Top plate of a quadcopter's hub: arm clamps below, electronics and a closed canopy above. Origin at the hub's centre, nose toward −y, mm.
- Four arms at 45° to the axes. M3 clamp bolts at radii 28 and 92, 19.5 to each side; peak load 710 N up at the outer pair, 620 N down at the inner.
- The arm tubes open at radius 22. Their leads rise here, and bushes are fitted from above. The inner clamps start at radius 24.
- M4 leg screws from above: (±68, ±8.5), (±96, ±8.5). Converters 26 × 50 lie flat at (±72, 0).
- Canopy corners (±102, ±90), (±57, ±126); M3 from below at (±62, ±111), (±16, −120).
- M3 from above: (±26, ±47), (±72, ±29), (±32, 82), (±42, −77), (89, 61), (89, 91), (56.5, 60), (±94.4, −87.1), (±75.7, −102.1).
- Grommets for 10 mm holes: (0, −52), (0, 112). Antenna jacks, 6.35: (±44, 112), (−21, 112).
- The electronics need air. 30 a year.

Everything here is a hole pattern in one plane, so I cut a flat plate by laser and drill, tap and countersink it. No tooling is needed for 30 a year.

It is 3 mm of 6061-T6. That gives an M3 thread six turns, so the 19 electronics screws need no nuts. It also takes an M4 countersink 2.2 mm deep. The leg screws must be flush, because the converters lie over four of them.

The clamp bolts pass through plain 3.4 mm holes and squeeze the plate onto the clamps.

In the middle is a 44 mm square opening, turned 45° to face the arms. Its sides lie 22 mm out, level with the tube mouths and 2 mm short of the clamps, so leads and bushes can be reached without losing support there.

The outline follows the canopy 1 mm outside its wall. Eight slots near the long sides, clear of the converters, let air in from below.

The model, in FreeCAD:

```python
"""Upper plate."""

import math
import FreeCAD as App
import Part
from FreeCAD import Vector

CLEAR = {3: 3.4, 4: 4.5, 5: 5.5}
SUNK_HEAD = {3: (6.72, 1.86, 2), 4: (8.96, 2.48, 2.5)}
PLATE_T = 3
WELL = 44
CAMERA_WAY, PROBE_WAY, WAY_D = (0, -52), (0, 112), 10
VENT_X, VENT_Y, VENT = 94, (-32, -21, 21, 32), (8, 5)
CLAMP_R = (28, 92)
CLAMP_BOLT = 19.5
HEADINGS = (225, 45, 315, 135)
SMA_D = 6.35
SOCKET_SCREW_X = (68, 96)
SOCKET_SCREW_Y = 8.5
CANOPY_X, CANOPY_Y, CORNER_X, CORNER_Y, CANOPY_R = 102, 126, 57, 90, 14
CANOPY_SCREW = (62, 111)
PANEL_DEPTH = 12
PANEL_SCREW_X = 16
XT90_ALONG = 0.72
XT90_Z = 16
XT90_IN = 14
INLET_EAR_X = 12
STACK_AT = (26, 47)
WHIP_X = (44, -44, -21)
WHIP_Y = 112
EAR_OUT = 4
CONVERTER = (26, 50, 14)
CONVERTER_X = 72
RECEIVER = (34, 56, 12)
RECEIVER_Y = 82
FUSE, FUSE_Y, PAYLOAD_FUSE, PAYLOAD_FUSE_AT = (24, 76, 22), -77, (14, 22, 12), (89, 76)
CLIP_AT = (64, 60)
CLIP_REACH = 7.5
X_AXIS, Z_AXIS = Vector(1, 0, 0), Vector(0, 0, 1)
DOWN = Vector(0, 0, -1)


def corners(x, y):
    return [(x, y), (-x, y), (-x, -y), (x, -y)]


def round_uprights(solid, radius):
    return solid.makeFillet(radius, [e for e in solid.Edges if e.BoundBox.ZLength > PLATE_T / 2])


def holes(points, d):
    return [Part.makeCylinder(d / 2, PLATE_T, Vector(x, y, 0)) for x, y in points]


def countersink(d, at):
    lead = (SUNK_HEAD[d][0] - CLEAR[d]) / 2
    return Part.makeCone(CLEAR[d] / 2 + lead, CLEAR[d] / 2, lead, at, DOWN)


def vent(x, y):
    length, width = VENT
    r, h = width / 2, (length - width) / 2
    a, b = Vector(x + r, y - h, 0), Vector(x + r, y + h, 0)
    c, d = Vector(x - r, y + h, 0), Vector(x - r, y - h, 0)
    wire = Part.Wire([
        Part.LineSegment(a, b).toShape(),
        Part.Arc(b, Vector(x, y + h + r, 0), c).toShape(),
        Part.LineSegment(c, d).toShape(),
        Part.Arc(d, Vector(x, y - h - r, 0), a).toShape(),
    ])
    return Part.Face(wire).extrude(Vector(0, 0, PLATE_T))


SPOKES = [App.Rotation(Z_AXIS, heading) for heading in HEADINGS]
CORNER_TURN = math.degrees(math.atan2(CANOPY_Y - CORNER_Y, CANOPY_X - CORNER_X))
XT90_X, XT90_Y = CORNER_X + XT90_ALONG * (CANOPY_X - CORNER_X), -CANOPY_Y + XT90_ALONG * (CANOPY_Y - CORNER_Y)
INLETS = [App.Placement(Vector(s * XT90_X, XT90_Y, XT90_Z), App.Rotation(Z_AXIS, s * CORNER_TURN) * App.Rotation(X_AXIS, 90)) for s in (1, -1)]
CLAMP_BOLTS = [tuple(spoke.multVec(Vector(r, y, 0)))[:2] for spoke in SPOKES for r in CLAMP_R for y in (CLAMP_BOLT, -CLAMP_BOLT)]
SOCKET_SCREWS = [(s * x, y) for s in (1, -1) for x in SOCKET_SCREW_X for y in (SOCKET_SCREW_Y, -SOCKET_SCREW_Y)]
INLET_EARS = [(s * INLET_EAR_X, -XT90_IN / 2) for s in (1, -1)]
INLET_SCREWS = [tuple(inlet.multVec(Vector(x, 0, z)))[:2] for inlet in INLETS for x, z in INLET_EARS]
PANEL_SCREWS = [(s * PANEL_SCREW_X, PANEL_DEPTH / 2 - CANOPY_Y) for s in (1, -1)]
STACK = corners(*STACK_AT)
WHIPS = [(x, WHIP_Y) for x in WHIP_X]
CONVERTERS = [(s * CONVERTER_X, 0) for s in (1, -1)]
PLATE_MODULE_SCREWS = [(x, e * (CONVERTER[1] / 2 + EAR_OUT)) for x, _ in CONVERTERS for e in (1, -1)] + [(s * (size[1] / 2 + EAR_OUT), y) for size, y in ((RECEIVER, RECEIVER_Y), (FUSE, FUSE_Y)) for s in (1, -1)]
PLATE_MODULE_SCREWS += [(PAYLOAD_FUSE_AT[0], PAYLOAD_FUSE_AT[1] + e * (PAYLOAD_FUSE[1] / 2 + EAR_OUT)) for e in (1, -1)]
CLIP_SCREW = [(CLIP_AT[0] - CLIP_REACH, CLIP_AT[1])]


def canopy_outline(inset=0):
    """The canopy's eight sides, so far inside its wall."""
    turn = math.radians(CORNER_TURN)
    side = CANOPY_X - inset, CORNER_Y - inset * math.tan(math.pi / 4 - turn / 2)
    end = CORNER_X - inset * math.tan(turn / 2), CANOPY_Y - inset
    half = [side, end, (-end[0], end[1]), (-side[0], side[1])]
    points = [Vector(x, y, 0) for x, y in half + [(-x, -y) for x, y in half]]
    block = Part.Face(Part.makePolygon(points + points[:1])).extrude(Vector(0, 0, PLATE_T))
    return round_uprights(block, CANOPY_R - inset)


well = round_uprights(Part.makeBox(WELL, WELL, PLATE_T, Vector(-WELL / 2, -WELL / 2, 0)), 4)
well.rotate(Vector(0, 0, 0), Z_AXIS, 45)

cuts = [well]
cuts += [vent(s * VENT_X, y) for s in (1, -1) for y in VENT_Y]
cuts += holes([CAMERA_WAY, PROBE_WAY], WAY_D)
cuts += holes(WHIPS, SMA_D + 0.25)
cuts += holes(CLAMP_BOLTS + corners(*CANOPY_SCREW) + PANEL_SCREWS, CLEAR[3])
cuts += holes(STACK + PLATE_MODULE_SCREWS + INLET_SCREWS + CLIP_SCREW, 3)
cuts += holes(SOCKET_SCREWS, CLEAR[4])

plate = canopy_outline(-1).cut(cuts)
result = plate.cut([countersink(4, Vector(x, y, PLATE_T)) for x, y in SOCKET_SCREWS])
Part.show(result)
```
